- One of two arms on which a robot vacuum cleaner's lid swings open by 80 degrees, where the arm itself must stop it.
- Datum: hinge axis; x to the rear, y up, z along the axis. Sizes are for the shut lid.
- Two cradles take 3 mm stubs. Their inner faces are at z = ±4.2 and they are 5.6 mm wide.
- A rubber ring, 3 x 1 mm, sits on each stub and must be squeezed by about 0.3 mm, to hold the lid open.
- The fixed edge of the opening has corners at (10.7, 2), (10.7, 5.2) and (9.1, 7). The arm must pass under and round it.
- The lid's underside is at y = 3.5. Two bosses for 2.6 mm screws end at y = -2.5, at x = 24 and 38.
- Under the lid lies a fixed deck, from y = -1 to 1. The arm swings up through a slot in it, 8.5 mm wide, from x = 8 to 48. Below the arm, the battery box ends at y = -18. Over the box lies a circuit board, from y = -15.5 to -13.9. It runs under the arm from x = 23.7 on; ahead of that its edge is beside the arm, 4 mm from the arm's middle plane, on the robot's inner side.
- Load: 2.5 N for each arm, 187 mm from the axis, pushing the open lid further.
- 400,000 a year.

A straight arm would hit the fixed edge, so this one is a gooseneck. Its bow has a mean radius of 15.5 mm about the hinge axis. It sweeps along its own track and stays clear of the edge, whose corners reach 12 mm from the axis. Its lowest point, at y = -17.2, is 0.8 mm above the battery box, so the bow can't be made much wider.

The spoke leads down from the axis at 80 degrees. When the lid has turned by 80 degrees, the spoke lies flat under the corner at (10.7, 2) and stops there.

The bar is 3.9 x 7 mm. The weakest section is at the first screw hole, where 4.1 mm of width is left: 2.5 x 163 / 10.4 = 39 MPa. Plain ABS would be near its yield there, so the arm is moulded in nylon with 30% glass.

The 7 mm width leaves 0.7 mm to each cradle and squeezes the 1 mm rings by 0.3. Beside the bow it leaves 4 - 3.5 = 0.5 mm to the circuit board. The mould parts along the arm's middle, and a slide forms the screw holes.

The model, in build123d:

```python
"""Hinge arm. A gooseneck, x toward the rear, y up, z along the hinge. Opened, its spoke meets the fixed edge of the lid's opening."""

import math
from build123d import *

WALL = 2
DRAFT = 1
CLEAR = 2.9
ADD, CUT, KEEP = Mode.ADD, Mode.SUBTRACT, Mode.INTERSECT
TOP = 76
FILM = 0.5
SHELL_TOP = TOP - FILM
CEILING = SHELL_TOP - WALL
LID_FLAT = 80
LID_GAP = 1
TRIM_SEAT = 74
HINGE_Y = -LID_FLAT - 11.7
HINGE_Z = 70
LID_OPEN = 80
HINGE_W = 7
HINGE_BAR = 3.9
HINGE_BOW = 15.5
HINGE_STUB = 3
HINGE_STUB_L = 5
FOOT_Y, FOOT_Z, FOOT_PITCH = HINGE_Y + 24, 67.5, 14  # the arm's foot and its two screws


def tan(degrees):
    return math.tan(math.radians(degrees))


def polar(r, degrees, about=(0, 0)):
    return about[0] + r * math.cos(math.radians(degrees)), about[1] + r * math.sin(math.radians(degrees))


def rectangle(w, h, r=0, at=(0, 0)):
    with BuildSketch() as plan:
        with Locations(at):
            RectangleRounded(w, h, r) if r else Rectangle(w, h)
    return plan.sketch


def hull(*circles):
    """The outline stretched round circles (centre, radius), which are given anticlockwise."""
    normals = []
    for (a, ra), (b, rb) in zip(circles, circles[1:] + circles[:1]):
        normals.append(math.degrees(math.atan2(b[1] - a[1], b[0] - a[0]) - math.acos((ra - rb) / math.dist(a, b))))
    with BuildSketch() as plan:
        with BuildLine():
            for k, (centre, r) in enumerate(circles):
                after, r_after = circles[(k + 1) % len(circles)]
                CenterArc(centre, r, normals[k - 1], (normals[k] - normals[k - 1]) % 360)
                Line(polar(r, normals[k], centre), polar(r_after, normals[k], after))
        make_face()
    return plan.sketch


def prism(plan, z0, z1, taper=0, mode=ADD):
    """The plan at height z0, extruded to z1. Its sides lean in by taper on the way."""
    neutral, solids = Plane((0, 0, z0), z_dir=(0, 0, z1 - z0)), []
    for face in plan.faces():
        solid = Solid.extrude(face.moved(Pos(Z=z0)), (0, 0, z1 - z0))
        solids.append(solid.draft([f for f in solid.faces() if abs(f.normal_at().Z) < 0.5], neutral, taper) if taper else solid)
    add(solids, mode=mode)


def peg(d, z0, z1, taper=0, mode=ADD):
    """A round boss or hole of diameter d at z0, which narrows by taper toward z1."""
    base, h = Plane((0, 0, z0), z_dir=(0, 0, z1 - z0)), abs(z1 - z0)
    add(Solid.make_cone(d / 2, d / 2 - h * tan(taper), h, base) if taper else Solid.make_cylinder(d / 2, h, base), mode=mode)


ledge = (-LID_FLAT - LID_GAP - HINGE_Y, TRIM_SEAT - WALL - HINGE_Z)
spoke = math.degrees(math.atan2(ledge[1], ledge[0]) - math.asin(HINGE_BAR / 2 / math.hypot(*ledge))) - LID_OPEN
screw, foot = FOOT_Y - HINGE_Y, FOOT_Z - HINGE_Z
heel, toe = HINGE_BOW - 1, screw + FOOT_PITCH + 3.5
with BuildPart() as arm:
    with BuildSketch(mode=Mode.PRIVATE) as side:
        Circle(HINGE_BOW + HINGE_BAR / 2)
        Circle(HINGE_BOW - HINGE_BAR / 2, mode=CUT)
        Polygon((0, 0), polar(30, spoke), (30, CEILING - HINGE_Z), (0, CEILING - HINGE_Z), align=None, mode=KEEP)
        add(hull(((0, 0), HINGE_BAR / 2), (polar(HINGE_BOW, spoke), HINGE_BAR / 2)))
        Circle(2.4)
        add(rectangle(toe - heel, HINGE_BAR, at=((toe + heel) / 2, foot - HINGE_BAR / 2)))
    for way in (1, -1):
        prism(side.sketch, 0, way * HINGE_W / 2, DRAFT / 2)
        peg(HINGE_STUB, 0, way * (HINGE_W / 2 + HINGE_STUB_L))
    with Locations(*[Pos(x, foot) * Rot(X=90) for x in (screw, screw + FOOT_PITCH)]):
        peg(CLEAR, -1, HINGE_BAR, mode=CUT)

result = arm.part
```
